I need the wheel that sits on a watch's centre arbor and drives the next pinion in the train. The arbor turns once an hour, the pinion must turn eight times, and the torque is 6 N mm.

The pinion has 8 leaves, module 0.3, 20° pressure angle, profile shift +0.65, and its axis is 10.8 mm away. Your wheel is fixed on a ground seat of 1.62 mm, 0.89 mm long, on an arbor of 58 HRC steel that can't be riveted.

Measure along the seat from its shoulder. The bridge is at 0.92 mm. Another wheel, between 0.52 and 0.72 mm, comes within 1.7 mm of your axis. On the far side of the shoulder, the barrel is 0.23 mm away; its arbor, 3.06 mm across, runs past your wheel 11.4 mm from your axis. A 1 mm arbor stands 10.4 mm from your axis, and between 0.42 and 0.77 mm it carries a pinion 3.2 mm across. The balance, from 0.47 mm on, comes within 5 mm of your axis.

Our finest hob is module 0.3. We make 300 a year.

Eight turns from 8 leaves asks for 64 teeth. At module 0.3 that puts the axes 10.8 mm apart only if the wheel's shift cancels the pinion's, so it is -0.65. The tip radius is then 9.7 mm, which passes the 1 mm arbor by 0.2 mm and the barrel's by 0.17 mm.

The toothed disc is 0.3 mm thick and lies against the shoulder, 0.22 mm from the other wheel, 0.17 mm from the balance and 0.12 mm from the pinion on the 1 mm arbor. A disc that thin would sit crooked on its seat, so it has a hub 0.8 mm long, pressed on with 0.02 mm of interference. The hub is 2.8 mm across, because the other wheel passes 0.3 mm from it.

I turn the blank in free-cutting brass, cross it out to five arms 0.6 mm wide, and hob the teeth true to the bore. The tooth force is 6 / 9.6 = 0.63 N. Shared by five arms, it bends each at the root with about 50 MPa, which brass bears easily.

CAD program (FreeCAD, mm):

```python
"""Centre wheel."""

from math import acos, cos, degrees, pi, radians, sin, tan

import FreeCAD as App
import Part
from FreeCAD import Vector


def polar(r, angle):
    return Vector(r * cos(radians(angle)), r * sin(radians(angle)), 0)


MODULE, PRESSURE_ANGLE = 0.3, 20
TEETH, SHIFT, BACKLASH = 64, -0.65, 0.03
WHEEL_T, SPOKES, SPOKE_W, RIM_W, SPOKE_ROOT_R = 0.3, 5, 0.6, 1.15, 2.2
WHEEL_SEAT, HUB_D, HUB_L = 1.6, 2.8, 0.8  # the wheel is driven on by its hub, as the hard arbor can't be riveted
CORNER = 0.8

TIP = MODULE * (TEETH / 2 + 1 + SHIFT)
ORIGIN, Z_AXIS = Vector(0, 0, 0), Vector(0, 0, 1)


def tooth_gaps():
    """What the hob takes away; a tooth points along +x."""
    angle, pitch_r, step = radians(PRESSURE_ANGLE), MODULE * TEETH / 2, 360 / TEETH
    base, root, top = pitch_r * cos(angle), pitch_r - MODULE * (1.25 - SHIFT), TIP + 0.02
    thickness = MODULE * (pi / 2 + 2 * SHIFT * tan(angle)) - BACKLASH

    def flank(r, side):
        roll = acos(base / r)
        return polar(r, side * (step / 2 - degrees(thickness / (2 * pitch_r) + tan(angle) - angle - tan(roll) + roll)))

    middle = (root + top) / 2
    crest = Vector(top + 0.1, 0, 0)
    outline = Part.Wire([
        Part.Arc(flank(root, -1), flank(middle, -1), flank(top, -1)).toShape(),
        Part.makeLine(flank(top, -1), crest),
        Part.makeLine(crest, flank(top, 1)),
        Part.Arc(flank(top, 1), flank(middle, 1), flank(root, 1)).toShape(),
        Part.makeLine(flank(root, 1), flank(root, -1)),
    ])
    gap = Part.Face(outline).extrude(Vector(0, 0, WHEEL_T))
    return [gap.rotated(ORIGIN, Z_AXIS, (i + 0.5) * step) for i in range(TEETH)]


def crossings(hub_r, rim_r):
    """The windows between a wheel's spokes."""
    spoke = Part.makeBox(rim_r, SPOKE_W, WHEEL_T, Vector(0.5, -SPOKE_W / 2, 0))
    spokes = [spoke.rotated(ORIGIN, Z_AXIS, i * 360 / SPOKES) for i in range(SPOKES)]
    ring = Part.makeCylinder(rim_r, WHEEL_T).cut(Part.makeCylinder(hub_r, WHEEL_T))
    windows = ring.cut(spokes)
    corners = [e for e in windows.Edges if e.BoundBox.ZLength > WHEEL_T / 2]
    return windows.makeFillet(CORNER, corners)


hub = Part.makeCylinder(HUB_D / 2, HUB_L)

# turned by half a tooth, so that the seam of the rim falls in a gap
blank = Part.makeCylinder(TIP, WHEEL_T).rotated(ORIGIN, Z_AXIS, 180 / TEETH)
wheel = blank.fuse(hub).removeSplitter()
wheel = wheel.cut(Part.makeCylinder(WHEEL_SEAT / 2, HUB_L))

result = wheel.cut(tooth_gaps()).cut(crossings(SPOKE_ROOT_R, TIP - RIM_W))
Part.show(result)
```
